- Part of the speed governor in a toy's spring motor: it rocks a weighted pallet to and fro, and the pallet's inertia holds the speed down.
- Datum: the wheel's axis.
- The pallet swings on an axis 8 away. Its two noses stand at 4.7 radius, 112.5° apart as seen from the wheel, and the pallet is 1.5 thick.
- The wheel turns at 450 rpm. The pallet should make about 60 full swings a second.
- Seat: the end of a 10-leaf pinion, turned down to 3.85 across, whose ends can be spread.
- Opposite the pallet a shaft of 3.95 diameter passes, 8 from the axis.
- Torque: 3 N mm at most.
- Greased. 2,000 a year.

At 7.5 turns a second, 60 swings need eight teeth. The noses then stand 2.5 teeth apart, so one meets a tooth while the other faces a gap. That makes the pallet rock.

The tips lie at 5.3 mm radius. They dip 0.6 mm past the noses and clear the neighbouring shaft by 0.7 mm. The flanks are straight and run down to 3.2 mm radius, so each tooth is about 1.8 mm wide at its root. This is no rolling gear, so the teeth need no hobbing. The laser cuts them with the blank.

The force at a tip is only 3 / 5.3 ≈ 0.6 N. Wear counts more than strength, so I take 0.8 mm DC01 for a broader edge, zinc-plated and greased. It is not hardened and will wear in time.

A reamed 3.8 mm bore lets the 3.85 mm leaves bite before they are riveted over.

CAD program (build123d, mm):

```python
"""Star wheel."""

from math import cos, radians, sin
from build123d import *

STAR_HOLE_D = 3.8
STAR_T, STAR_TEETH, STAR_TIP_R, STAR_ROOT_R, STAR_LAND, STAR_GULLET = 0.8, 8, 5.3, 3.2, 3, 12  # land and gullet in degrees


def radial(radius, angle):
    return Vector(radius * cos(radians(angle)), radius * sin(radians(angle)))


step = 360 / STAR_TEETH
tooth = [(STAR_TIP_R, -STAR_LAND / 2), (STAR_TIP_R, STAR_LAND / 2), (STAR_ROOT_R, (step - STAR_GULLET) / 2), (STAR_ROOT_R, (step + STAR_GULLET) / 2)]
with BuildPart() as wheel:
    with BuildSketch():
        Polygon(*[radial(radius, k * step + angle) for k in range(STAR_TEETH) for radius, angle in tooth], align=None)
    extrude(amount=STAR_T)
    Hole(STAR_HOLE_D / 2)

result = wheel.part
```
